A disinfection robot looks ahead through an upright slot in its painted plastic front. This part frames the slot and hides its routed edge.

- The slot is 74 x 22 mm with round ends, in a wall 3 mm thick. The wall's outer face is convex across the slot, at a radius of 422 mm, and leans forward by 0.6 degrees toward the top; the camera stands upright.
- Datum: the slot's centre on the outer face. The camera's front lies 5.6 mm behind it and must not be touched.
- The camera has three lenses of 9 mm, at -25, 0 and +25 mm along the slot. Each needs a clear view of 35 degrees to every side from its centre.
- Trolleys brush past, and staff wipe the front with disinfectant: no sharp edge round the outside.
- It matches the white front.
- 300 a year.

At 300 a year a small frame like this doesn't repay a mould, so it is sintered from PA12 powder and painted with the front.

A flange of 86 x 30 mm laps the slot by 6 mm at the ends and 4 mm at the sides, enough to hide a routed edge. It is 3 mm thick, with its outer edge rounded to 2 mm for passing trolleys and cloths. The back stays flat: over 15 mm the wall curves away by only 0.27 mm, which adhesive fills.

A spigot of 73.6 x 21.6 mm centres it with 0.2 mm of play all round. It reaches 4 mm in, 1.6 mm short of the camera at the middle; the wall's lean takes 0.4 mm off that at the lower end, which still clears.

The window is 68 x 16 mm. The bezel's front is 8.6 mm ahead of the lenses, where a view of 35 degrees needs 6 mm; there are 8 mm at the sides and 9 at the ends.

The model, in CadQuery:

```python
"""Camera bezel."""

import cadquery as cq

CAMERA_SLOT, BEZEL, BEZEL_WINDOW = (74, 22), (86, 30), (68, 16)


def slot(length, width, z0, z1):
    return cq.Workplane("XY", origin=(0, 0, z0)).slot2D(length, width, 90).extrude(z1 - z0)


result = (
    slot(*BEZEL, 0, 3)
    .faces(">Z")
    .edges()
    .fillet(2)
    .union(slot(CAMERA_SLOT[0] - 0.4, CAMERA_SLOT[1] - 0.4, -4, 0))
    .cut(slot(*BEZEL_WINDOW, -4, 3))
)
```
